On an uncrewed high-altitude aeroplane each tail boom hangs from two 6 mm birch plywood ribs, and this piece stands against one rib's outer face to help lead up to 480 N m about the spar's axis (2 g with a factor of 1.5) from the rib into the spar. The spar is a carbon tube 125 mm across with a 1.25 mm wall; a titanium tube pin, 10 mm across and 160 long, crosses it fore and aft, centred on its axis and 9 mm from the rib's face, and the skins leave 67.9 mm above that axis and 69.9 below. Air is -70 to 45 °C, and twelve are needed a year.

The rib alone has too little glue: 480 N m at a radius of 62.5 mm is 7.7 kN, or 3.3 MPa on its 6 mm edge. A collar 18 mm thick makes the bond 24 mm wide and brings the mean to 0.8 MPa.

Birch plywood bonds to the rib and moves with it in the cold. It is routed rather than laser-cut, because its bore of 125.2 carries most of the glue, and a charred edge bonds less well.

The pin's hole, 10.2 across, runs through the middle of the thickness. The front reaches 84 mm from the axis, so the pin's end at 80 stays inside, with 17 mm of wood round it on each side of the spar. The back runs on to 124. Height stops at 67.5, just under the skin, which leaves 4.9 mm over the bore. The corners are rounded to 15.

CAD program (build123d, mm):

```python
"""Rib collar."""

from build123d import *

BOND = 0.1  # glue line round the spar and the pin
SPAR = (125, 122.5)
COLLAR, COLLAR_SIDE = 18, ((-84, 26), (-36, 67.5), (60, 67.5), (124, 26))  # plywood on each strong rib: thickness, and the upper half of its outline
TORQUE_PIN = (10, 6, 160)  # titanium tube across the spar, through the collar: outside, bore, length
TORQUE_HOLE = TORQUE_PIN[0] + 2 * BOND


def collar_outline():
    with BuildSketch() as sketch:
        Polygon(*[(x, -z) for x, z in COLLAR_SIDE], *reversed(COLLAR_SIDE), align=None)
        fillet(sketch.vertices(), 15)
    return sketch.sketch


def radial(angle, radius, z):
    """A place on a round body, with z pointing outward."""
    return Rot(0, 0, angle) * Pos(radius, 0, z) * Rot(0, 90, 0)


with BuildPart() as collar:
    extrude(collar_outline(), amount=COLLAR)
    Hole(SPAR[0] / 2 + BOND)
    with Locations(radial(0, 0, COLLAR / 2)):
        Hole(TORQUE_HOLE / 2)

result = collar.part
```
